A formed plastic cap stands on a flat plastic cover, outdoors, and rain must not creep in under its rim. Needed: the seal between them, 60 a year.

- The rim is a rectangle, 324 × 367 mm outside, with 8 mm corner radii. Its wall slopes, and is 3.6 to 4.2 mm wide where it stands.
- The cover's flat top ends 0.1 mm outside the rim along the two long sides, and 2.6 and 11.4 mm outside it at the short ones. Beyond that its edge is rounded, with an 8 mm radius.
- Metal spacers hold rim and cover 3.5 mm apart. They stand at least 40 mm inside the rim.
- The rim may lie up to 3 mm out of place either way.
- The plastic must not be bent by the seal's push.
- The cap comes off for workshop service and goes back on the same seal.

Thin plastic can't press hard, so the seal is closed-cell foam: it yields to a light load and doesn't soak. At 5 mm thick it is squeezed to 3.5, or 70%, and the spacers set that, not the fitter.

The band is 11 mm wide. Its middle runs 2 mm inside the rim's outer edge, close to the middle of the wall. That leaves 3.5 mm of foam outside the rim and at least 3.2 mm inside, so a rim 3 mm out of place still lands on it. Along the long sides the outer 3.4 mm of foam lies on the cover's rounded edge, which falls away by up to 0.8 mm, and is glued down to follow it. A rim 3 mm out that way has the cover 0.5 mm lower under its outer edge, and still squeezes the foam there to 4.0 mm, or 81%. The outer corners have 11.5 mm radii, about the same centres as the rim's own.

It is one closed frame, 331 × 374 mm outside, so there is no joint to leak. A laser cuts it from sheet. Glued to the lower cover, it stays put when the cap is lifted.

The part in CadQuery (millimetres):

```python
"""Cap gasket."""

import cadquery as cq

CAP_FOOT = (162, 27, 394)
COVER_R, GASKET_T = 8, 5
CAP_GASKET_W = 11
RIM_MIDDLE = 2


def cover_gasket(foot, width):
    w, length = 2 * (foot[0] - RIM_MIDDLE), foot[2] - foot[1] - 2 * RIM_MIDDLE
    plane = cq.Workplane("XY", origin=(0, (foot[1] + foot[2]) / 2, 0))
    opening = (
        plane.rect(w - width, length - width)
        .extrude(GASKET_T)
        .edges("|Z")
        .fillet(RIM_MIDDLE)
    )
    return (
        plane.rect(w + width, length + width)
        .extrude(GASKET_T)
        .edges("|Z")
        .fillet(COVER_R - RIM_MIDDLE + width / 2)
        .cut(opening)
    )


def make_cap_gasket():
    return cover_gasket(CAP_FOOT, CAP_GASKET_W)


result = make_cap_gasket()
```
